Each table has two of these drop leaves, 800 a year, for heated rooms. The datum is the hinge pin, 3.5 mm above the raised leaf's underside. The fixed top is 580 mm long and 20 mm thick, with a quarter-round of 12 mm radius about the pin and an upright shoulder directly over it. Two hinges, 38 mm wide, are centred 250 mm either side of the middle; their 1.8 mm flaps reach 49 mm onto the leaf. Raised, the leaf rests on a frame, 167 mm wide, that turns in beneath it from under the top, corner first, about an upright axis midway along the top and 101 mm behind the pin. The frame's corners sweep a circle of 239 mm radius, which crosses the hinge line 216 mm either side of the middle; once turned in, the frame reaches 122 mm from the pin. Hanging, it leans on two legs, 201 mm either side of the middle, through 12 mm stick-on pads 144 mm from the pin. The outer edge should be 150 to 220 mm from the pin, without square corners, and bears 50 N.

A cove of 12.8 mm radius runs round the top's quarter-round with 0.8 mm to spare and leaves a lip 3.7 mm thick. The lip ends 0.7 mm short of the shoulder, so the leaf can rise 2.4 degrees above level and let the frame in. If it sags instead, a ramp beside the cove, 3 mm high over 30 mm, leads it up.

The leaf is oak, 20 mm thick like the top, with the grain along the hinges. It reaches 190 mm from the pin, 68 mm past the frame. There 50 N bends it across the grain, but over a 167 mm wide frame head the stress is only 50 × 68 / (167 × 20² / 6) = 0.3 MPa.

Both outer corners are clipped 73 mm each way. The router cuts the underside first: cove, ramp, hinge recesses 2.3 mm deep, and seats 0.5 mm deep that locate the pads. From above it cuts the outline and a 16 mm moulding. The leaf is oiled.

The model, in CadQuery:

```python
"""Leaf. Drawn raised, with the hinge pin over the x axis."""

import cadquery as cq

LENGTH = 580
LEAF_W = 190
PANEL_T = 20
COVE_R = 12.8
BUTT_GAP = 0.7  # between the level leaf and the shoulder, so that the leaf can rise a little above level
CLIP = 73  # the leaf's corners, each way
RIM_W, RIM_STEP, RIM_DROP, RIM_R = 16, 1.5, 14, 40  # thumbnail moulding
EASE = 1.5  # chamfer round the undersides
RAMP_W, RAMP_H = 30, 3  # under the leaf, beside the cove: it leads a sagging leaf up onto the frame
BUFFER_Y, BUFFER_SEAT_D, BUFFER_SEAT = 144, 12.4, 0.5  # from the hinge pin, and the seat's size and depth
HINGE_X = 250  # outside the circle that the frame's corners sweep
FLAP_T = 1.8
BARREL_D = 6
LONG_FLAP = 49
LONG_HOLES = [(-12.5, -30), (12.5, -30), (0, -43)]
SUNK = 0.5  # flaps and screw heads, below the wood
RECESS_W, RECESS_R = 39.5, 3.5
PIN_Z = SUNK + BARREL_D / 2
RECESS_DEPTH = SUNK + FLAP_T
HINGE_PILOT = 2.5
PILOT_DEPTH = 16.5
LEG_X = 201
LEAF_OUTLINE = [(-LENGTH / 2, -BUTT_GAP), (-LENGTH / 2, CLIP - LEAF_W), (CLIP - LENGTH / 2, -LEAF_W),
                (LENGTH / 2 - CLIP, -LEAF_W), (LENGTH / 2, CLIP - LEAF_W), (LENGTH / 2, -BUTT_GAP)]
BUFFERS = [(x, -BUFFER_Y) for x in (-LEG_X, LEG_X)]
LEAF_HINGE_SCREWS = [(x + u, v) for x in (-HINGE_X, HINGE_X) for u, v in LONG_HOLES]


def rim_waste(start, end):
    """What the moulding takes off a panel's edge, which has the wood on its left."""
    dx, dy = end[0] - start[0], end[1] - start[1]
    plane = cq.Plane(origin=(start[0], start[1], 0), xDir=(dy, -dx, 0), normal=(-dx, -dy, 0))
    return (
        cq.Workplane(plane)
        .moveTo(-RIM_W, PANEL_T - RIM_STEP)
        .radiusArc((0, PANEL_T - RIM_DROP), RIM_R)
        .lineTo(0, PANEL_T)
        .lineTo(-RIM_W, PANEL_T)
        .close()
        .extrude(LENGTH, both=True)
    )


leaf = cq.Workplane("XY").polyline(LEAF_OUTLINE).close().extrude(PANEL_T).faces("<Z").edges().chamfer(EASE)

cove = (
    cq.Workplane("YZ")
    .moveTo(-COVE_R - RAMP_W, 0)
    .lineTo(-COVE_R, RAMP_H)
    .lineTo(-COVE_R, PIN_Z)
    .threePointArc((0, PIN_Z + COVE_R), (COVE_R, PIN_Z))
    .lineTo(COVE_R, 0)
    .close()
    .extrude(LENGTH, both=True)
)
leaf = leaf.cut(cove)

for start, end in zip(LEAF_OUTLINE, LEAF_OUTLINE[1:]):
    leaf = leaf.cut(rim_waste(start, end))

recesses = (
    cq.Workplane("XY")
    .pushPoints([(-HINGE_X, 0), (HINGE_X, 0)])
    .rect(RECESS_W, 2 * (LONG_FLAP + RECESS_R))
    .extrude(RECESS_DEPTH)
    .edges("|Z")
    .fillet(RECESS_R)
)
pilots = cq.Workplane("XY").pushPoints(LEAF_HINGE_SCREWS).circle(HINGE_PILOT / 2).extrude(PILOT_DEPTH)
seats = cq.Workplane("XY").pushPoints(BUFFERS).circle(BUFFER_SEAT_D / 2).extrude(BUFFER_SEAT)

result = leaf.cut(recesses).cut(pilots).cut(seats)
```
